- Motor-side half of a flat gearbox that turns a robot's left sweeping brush; the other half closes on it 7 mm from the motor's face.
- Datum: motor face and output axis. Along one line: output at 0, second gear at 18.9, first gear at 36.6, motor at 50.85 mm.
- Gear tips: 30.4, 28.4 and 23.7 mm across. The lowest gear faces run 2.3 mm from the datum; the second gear's pinion ends at 1.9 mm.
- Both middle gears turn on fixed 2 x 14 mm steel pins.
- Output shaft: a 4 mm steel journal from 0.5 to 1.9 mm, to be guided here.
- Motor: 24.4 mm can, 6 mm boss, two M2 screws 17 mm apart across the line.
- Two 2.9 mm screws, at (0.5, 20.8) and (49.5, 17.2), clamp both halves to the robot.
- Output 0.03 N m, peak 0.1. Dusty. 150,000 a year.

This half holds the motor, both gear pins and one end of the output shaft, so one moulding fixes all the centre distances at this end. Acetal is chosen because the shaft's journal runs directly in it, in a 4.1 mm hole, which saves a bush at this lightly loaded end.

The plate is a tray of four overlapping round cups with 1.8 mm floor and walls. The cups follow the gears with about 0.5 mm to spare at the seam and have rounded floors.

A 1.8 mm floor is too thin to hold a pin. Blind bosses therefore stand out beside the motor can and give each pin at least 3 mm of press fit, in 1.98 mm holes. The boss nearest the motor clears its can by 0.15 mm. A small collar carries the first gear, so that its wheel does not rub on the floor.

Two 1.8 mm ears at the seam take the clamping screws.

The model, in build123d:

```python
"""Left gear plate."""

import math
from build123d import *

DRAFT = 0.6
THIN = 1.8
SCREW = 2.9
BOSS = 6.8
TIGHT = 0.02
STAGES = (0.5, 11, 46), (0.6, 13, 46), (0.7, 12, 42)
SPANS = [m * (a + b) / 2 for m, a, b in STAGES]
AT_SECOND, AT_FIRST, AT_MOTOR = SPANS[2], SPANS[2] + SPANS[1], sum(SPANS)  # from the output shaft
GEAR_PIN = 2
PIN_FLOOR = -1.2
LAYER_A = (2.3, 6.8)
CASE_SEAM = 7
COLLAR_D = 4.4
MOTOR_SCREWS = 17
RF_300 = (12.3, 6, 2)
SIDE_EARS = ((0.5, 20.8), (49.5, 17.2))
EAR_T = 1.8


def discs(d, *centres):
    with BuildSketch() as sketch:
        with Locations(*(centres or [(0, 0)])):
            Circle(d / 2)
    return sketch.sketch


def bar(a, b, width):
    with BuildSketch() as sketch:
        with Locations(((a[0] + b[0]) / 2, (a[1] + b[1]) / 2)):
            SlotCenterToCenter(math.dist(a, b), width, rotation=math.degrees(math.atan2(b[1] - a[1], b[0] - a[0])))
    return sketch.sketch


def merged(*sketches, less=(), within=None):
    with BuildSketch() as sketch:
        add([face for s in sketches for face in s.faces()])
        if less:
            add(list(less), mode=Mode.SUBTRACT)
        if within:
            add(within, mode=Mode.INTERSECT)
    return sketch.sketch


def pad(sketches, start, end, draft=DRAFT, on=Plane.XY, mode=Mode.ADD):
    """Extrudes from one height to another, narrowing on the way by the draft."""
    way, prisms = Vector(0, 0, math.copysign(1, end - start)), []
    for face in [f for sketch in (sketches if isinstance(sketches, list) else [sketches]) for f in sketch.faces()]:
        prism = extrude(face, amount=abs(end - start), dir=way, mode=Mode.PRIVATE).solid()
        if draft:
            prism = prism.draft([f for f in prism.faces() if abs(f.normal_at().Z) < 0.5], Plane((0, 0, 0), z_dir=way), draft)
        prisms.append(on.offset(start).location * prism)
    return Part(Compound(prisms).wrapped) if mode == Mode.PRIVATE else add(prisms, mode=mode)


def cut(sketches, start, end, draft=DRAFT, on=Plane.XY):
    return pad(sketches, start, end, draft, on, Mode.SUBTRACT)


def rounded(sketch, start, end, r, draft=DRAFT):
    """A pad whose far edges are rounded: the skin of a cup or cover, or the room in it."""
    with BuildPart() as body:
        pad(sketch, start, end, draft)
        fillet(body.faces().sort_by(Axis.Z)[-1 if end > start else 0].edges(), r)
    return body.part


def handed(part, side, plane=Plane.YZ):
    return part if side > 0 else mirror(part, plane)


def gear_lobes(grow):
    """The lobes round the three wheels and the motor, grown by a wall."""
    return [discs(31.4 + 2 * grow), discs(29.6 + 2 * grow, (AT_SECOND, 0)), discs(25 + 2 * grow, (AT_FIRST, 0)), discs(23.6 + 2 * grow, (AT_MOTOR, 0))]


def cups(lobes, start, end, r, mode=Mode.ADD):
    """A row of lobes with rounded floors: the skin of a gear case, or the room in it."""
    add([rounded(lobe, start, end, r) for lobe in lobes], mode=mode)


def motor_screws():
    return [(AT_MOTOR, side * MOTOR_SCREWS / 2) for side in (1, -1)]


def motor_holes(motor):
    """In a gearbox's floor: blind seats for the gears' pins, holes for the motor's boss and its two screws."""
    _, boss, thread = motor
    pad(discs(GEAR_PIN + 1.8, (AT_SECOND, 0), (AT_FIRST, 0)), 0, PIN_FLOOR - 0.9, 0)
    pad(discs(COLLAR_D, (AT_FIRST, 0)), THIN, LAYER_A[0] - 0.1, 0)
    cut(discs(GEAR_PIN - TIGHT, (AT_SECOND, 0), (AT_FIRST, 0)), LAYER_A[0], PIN_FLOOR, 0)
    cut([discs(boss + 0.1, (AT_MOTOR, 0)), discs(thread + 0.2, *motor_screws())], 0, THIN, 0)


def lugs(places, d):
    return [merged(discs(d, p), bar(p, (p[0], p[1] / 2), d - 1.6)) for p in places]


side = 1

with BuildPart() as plate:
    cups(gear_lobes(THIN), CASE_SEAM, 0, 1.5 * THIN)
    pad(lugs(SIDE_EARS, BOSS + 0.6), CASE_SEAM, CASE_SEAM - EAR_T, 0)
    cups(gear_lobes(0), CASE_SEAM, THIN, THIN / 2, Mode.SUBTRACT)
    motor_holes(RF_300)
    cut(discs(4.1), 0, THIN, 0)
    cut(discs(SCREW + 0.3, *SIDE_EARS), 0, CASE_SEAM, 0)

result = handed(plate.part, side, Plane.XZ)
```
